A gearmotor turns a loaded rack on top of a robot by way of a toothed slewing ring. This gear joins the two.

Heights are from the shoulder of the gearmotor's shaft, which points up.
- Shaft: 20 diameter, ends at 31.5, with a 6 × 6 × 25 key and an M8 thread in its end for a button-head screw and a 24 × 2 washer.
- Ring: 150 external teeth, module 3, 20 degrees, from 16 to 42 high; centre distance 262.5.
- The shaft comes up through a 60 hole in a frame whose top is at 7.
- A plate turns overhead, its underside at 44.
- Peak torque at the ring: 490 N m, both ways, with little backlash.
- Yearly need: 2,000.

The centre distance settles the teeth: 2 × 262.5 / 3 − 150 = 25, on a pitch circle of 75. At the peak, the tooth force is 490 / 0.225 = 2180 N. Over a 24 mm face that bends the teeth at about 90 MPa, comfortable for quenched and tempered 42CrMo4 without case hardening. The teeth are thinned by 0.15 for backlash.

It is turned, broached for the key and hobbed. A 40 mm hub, 16 high, passes through the frame's hole and brings the teeth level with the ring's.

The top needs care. A washer and screw head on the upper face would reach 46.4 and foul the plate at 44. So they sit in a recess 30 across and 8 deep, where the head stays below the gear's face at 40.

CAD program (FreeCAD, mm):

```python
"""Pinion."""

import FreeCAD as App
import Part
from FreeCAD import Vector
from math import acos, cos, degrees, radians, sin, tan


def polar(r, angle, z=0):
    return Vector(r * cos(radians(angle)), r * sin(radians(angle)), z)


def slope(angle):
    return tan(radians(angle))


MODULE = 3
PINION_TEETH = 25
BACKLASH = 0.15
PINION_HUB_H = 16
PINION_H = 40
PINION_BORE = 20
PINION_HUB_D = 40
PINION_RECESS = (30, 8)
KEYS = {20: (6, 6, 3.5, 2.8), 32: (10, 8, 5, 3.3), 40: (12, 8, 5, 3.3), 45: (14, 9, 5.5, 3.8)}  # DIN 6885: width, height, depth in shaft, in hub


def keyway(d, height):
    width, _, _, depth = KEYS[d]
    return Part.makeBox(d / 2 + depth, width, height, Vector(0, -width / 2, 0))


def gear_outline(z, teeth):
    """Involute teeth of 20 degrees, the first on +x."""
    pitch = MODULE * teeth / 2
    base, root, tip = pitch * cos(radians(20)), pitch - 1.25 * MODULE, pitch + MODULE
    start = max(base, root)
    middle = (start + pitch + tip) / 3

    def half_tooth(r):
        pressure = acos(min(1, base / r))
        return 90 / teeth - degrees(BACKLASH / 2 / pitch) + degrees(slope(20) - radians(20) - tan(pressure) + pressure)

    edges = []
    for k in range(teeth):
        angle = 360 * k / teeth

        def point(r, offset):
            return polar(r, angle + offset, z)

        foot, flank, crest = half_tooth(start), half_tooth(middle), half_tooth(tip)
        if start > root:
            edges.append(Part.LineSegment(point(root, -foot), point(start, -foot)).toShape())
        edges.append(Part.Arc(point(start, -foot), point(middle, -flank), point(tip, -crest)).toShape())
        edges.append(Part.Arc(point(tip, -crest), point(tip, 0), point(tip, crest)).toShape())
        edges.append(Part.Arc(point(tip, crest), point(middle, flank), point(start, foot)).toShape())
        if start > root:
            edges.append(Part.LineSegment(point(start, foot), point(root, foot)).toShape())
        edges.append(Part.Arc(point(root, foot), point(root, 180 / teeth), point(root, 360 / teeth - foot)).toShape())
    return Part.Face(Part.Wire(edges))


pinion = gear_outline(PINION_HUB_H, PINION_TEETH).extrude(Vector(0, 0, PINION_H - PINION_HUB_H))
pinion = pinion.fuse(Part.makeCylinder(PINION_HUB_D / 2, PINION_HUB_H)).removeSplitter()
pinion = pinion.cut(Part.makeCylinder(PINION_BORE / 2, PINION_H))
pinion = pinion.cut(Part.makeCylinder(PINION_RECESS[0] / 2, PINION_RECESS[1], Vector(0, 0, PINION_H - PINION_RECESS[1])))
pinion = pinion.cut(keyway(PINION_BORE, PINION_H))

result = pinion.removeSplitter()
Part.show(result)
```
